The sloping roof of a robot's shoulder has an opening through which fitters reach the wiring. It needs a lid. Distances are along the slope from the line between the ends of the roof's front edge.

- The roof is a milled flat, 127 mm wide and 67 mm long at its sides, falling backward at 38°. In the middle its rear edge bows outward by 1.7 mm, and a buffer's pocket cuts its front edge back to 2.4 mm over a width of about 54 mm.
- The opening runs from 15 to 57 mm and is 96 mm wide, in the middle. The metal around its front corners is solid and can be tapped.
- The shoulder's side walls and rear wall are upright, and the lid should continue them without a ledge. The rear wall stands 1.3 mm further back in the middle than at its corners.
- It sees knocks, wiping and indoor dust, but no load.
- It must come off with a straight driver from above the roof.
- We need 1,000 a year in the robot's colour, without painting.

A lid in the robot's own colour at 1,000 a year suits a small injection mould, so I choose ABS, coloured through, with a 2.2 mm wall, 2.1 mm at the back. The shape draws straight off the roof, and the sides lean in by about 2° for release.

The lid is 127 mm wide and 64 mm long, 65.7 mm in the middle, so its sides meet the shoulder's walls. Its back leans forward over the slope by 39°. That makes it upright to within 1° once fitted. Behind a straight back the roof would leave a ledge that grows to 1.3 mm in the middle. So the back bows outward as the roof's rear edge does, by 1.7 mm along the slope in the middle, and is in line with the rear wall over its whole width.

In front there is a low lip, only 3 mm high. Two M4 screws pass through it 9 mm from the roof's edge and 56 mm to each side, where the metal is solid and a driver has a free way. The lip is hollow underneath, so I leave a solid pad 11 mm across at each screw to take the clamping. Behind the lip the lid steps up and rises to about 17 mm at the back.

The part in CadQuery (millimetres):

```python
"""Shoulder top cover."""

import math
import cadquery as cq

CLEAR = {2.5: 2.9, 3: 3.4, 4: 4.5, 5: 5.5, 8: 9}
SHOULDER_Y = 63.5
ROOF_START = 96  # 1 mm behind the ends of the roof's front edge
ROOF_SCREWS = [(104, -56), (104, 56)]
ROOF_BOW = 1.7  # by which the roof's rear edge stands further back in the middle
COVER_WALL = 2.2


def rounded(corners, inset=0.0):
    """Start, middle and end of the arcs of an anticlockwise polygon whose corners (x, y, radius) are rounded, with the outline moved in by inset."""
    arcs = []
    for a, b, c in zip(corners[-1:] + corners, corners, corners[1:] + corners[:1]):
        into = (cq.Vector(*b[:2]) - cq.Vector(*a[:2])).normalized()
        away = (cq.Vector(*c[:2]) - cq.Vector(*b[:2])).normalized()
        r = math.copysign(b[2], into.cross(away).z)
        radius = max(r - inset, 0.8) if r > 0 else min(r - inset, -0.8)
        n0, n1 = cq.Vector(-into.y, into.x), cq.Vector(-away.y, away.x)
        centre = cq.Vector(*b[:2]) + (n0 + n1) * ((radius + inset) / (1 + into.dot(away)))
        arcs.append([centre - n * radius for n in (n0, (n0 + n1).normalized(), n1)])
    return arcs


def bowed(back):
    """The lid's outline, whose back has its corners at x = back and bows outward as the roof's rear edge does."""
    start, half = ROOF_START + 1, SHOULDER_Y
    return [(start, -half, 6), (back, -half, 6), (back + ROOF_BOW, 0, 50), (back, half, 6), (start, half, 6)]


def outline(workplane, corners, inset=0.0):
    """A closed line of arcs, anticlockwise, joined by their tangents."""
    arcs = rounded(corners, inset)
    line = workplane.moveTo(arcs[0][0].x, arcs[0][0].y)
    for (_, middle, end), (following, _, _) in zip(arcs, arcs[1:] + arcs[:1]):
        line = line.threePointArc((middle.x, middle.y), (end.x, end.y)).lineTo(following.x, following.y)
    return line.close()


def top_cover_shape(wall):
    """Drawn on the shoulder's roof: x runs backward down the slope, z away from the roof. The ends of the roof's front edge lie at x = 95."""
    profile = [(ROOF_START, -6, 1), (175, -6, 1), (175, 22, 1), (117, 11, 3), (111, 3, 1), (ROOF_START + 3, 3, 1.5)]
    shape = outline(cq.Workplane("XZ", origin=(0, 70, 0)), profile, wall).extrude(140)

    bottom = outline(cq.Workplane("XY", origin=(0, 0, -wall / 4)), bowed(162), wall)
    top = outline(cq.Workplane("XY", origin=(0, 0, 20)), bowed(146.5 - wall / 4), wall + 0.7)
    shape = shape.intersect(cq.Workplane(obj=cq.Solid.makeLoft([bottom.val(), top.val()], True)))

    d, d_end = (11, 11.4) if wall else (CLEAR[4], CLEAR[4] + 0.2)
    for x, y in ROOF_SCREWS:
        rod = cq.Solid.makeCone(d / 2, d_end / 2, 5, cq.Vector(x, y, -1), cq.Vector(0, 0, 1))
        shape = shape.cut(cq.Workplane(obj=rod))
    return shape


result = top_cover_shape(0).cut(top_cover_shape(COVER_WALL))
```
